The main pivot pins of a felling head must neither turn nor creep out of their seats. This part locks one pin to the plate beside it.

- The pin is 49.94 mm in diameter. Its end stands 8 mm proud of the plate, with a 3 mm bevel at the rim for a joint.
- An M12 thread lies in the plate, 58 mm from the pin's axis.
- The bushes on one pin load it with up to 71 kN in all. With a bush friction of 0.15 that makes a turning moment of 71 kN × 0.15 × 25 mm = 266 Nm.
- A mechanic must be able to free the pin with one spanner.
- Mud, frost and knocks from branches; 1,500 a year.

At 58 mm from the axis, 266 Nm becomes 4.6 kN on one M12 bolt. In a plate 8 mm thick that presses the hole with 4,600 / (12 × 8) = 48 MPa, which S355 takes easily. The same 8 mm brings the plate flush with the pin's end, so the pin's bevel forms the groove for the weld.

The outline is two circles joined by straight flanks. A radius of 34 mm round the pin leaves a ring of 8.9 mm for the weld to hold on to, and 16 mm round the bolt leaves 9.2 mm outside its hole. The rounded shape gives branches no corner to catch.

The bore is 50.2 mm, close enough to centre the flag before welding. The bolt's hole is 13.5 mm, so small errors in the thread's place do not matter. The blank is laser cut and then tumbled, which takes the burrs off all edges at once.

The part in CadQuery (millimetres):

```python
"""Large flag."""

from math import acos, cos, degrees, radians, sin
import cadquery as cq


def polar(r, angle, about=(0, 0)):
    return about[0] + r * cos(radians(angle)), about[1] + r * sin(radians(angle))


LIGHT_T = 8
WELD_GAP = 0.4
MAIN_PIN_D = 50
LARGE_FLAG = 58
CLEAR = {3: 3.4, 4: 4.5, 5: 5.5, 6: 6.6, 8: 9, 10: 11, 12: 13.5, 16: 17.5}


def lobe(ra, rb, length):
    """Two circles and the straight flanks between them."""
    flare = degrees(acos((ra - rb) / length))
    tip = [polar(rb, k * flare, (length, 0)) for k in (-1, 0, 1)]
    heel = [polar(ra, t) for t in (flare, 180, -flare)]
    return (
        cq.Workplane("XY")
        .moveTo(*tip[0])
        .threePointArc(tip[1], tip[2])
        .lineTo(*heel[0])
        .threePointArc(heel[1], heel[2])
        .close()
    )


def make_large_flag():
    return (
        lobe(34, 16, LARGE_FLAG)
        .moveTo(0, 0)
        .circle((MAIN_PIN_D + WELD_GAP / 2) / 2)
        .moveTo(LARGE_FLAG, 0)
        .circle(CLEAR[12] / 2)
        .extrude(LIGHT_T)
    )


result = make_large_flag()
```
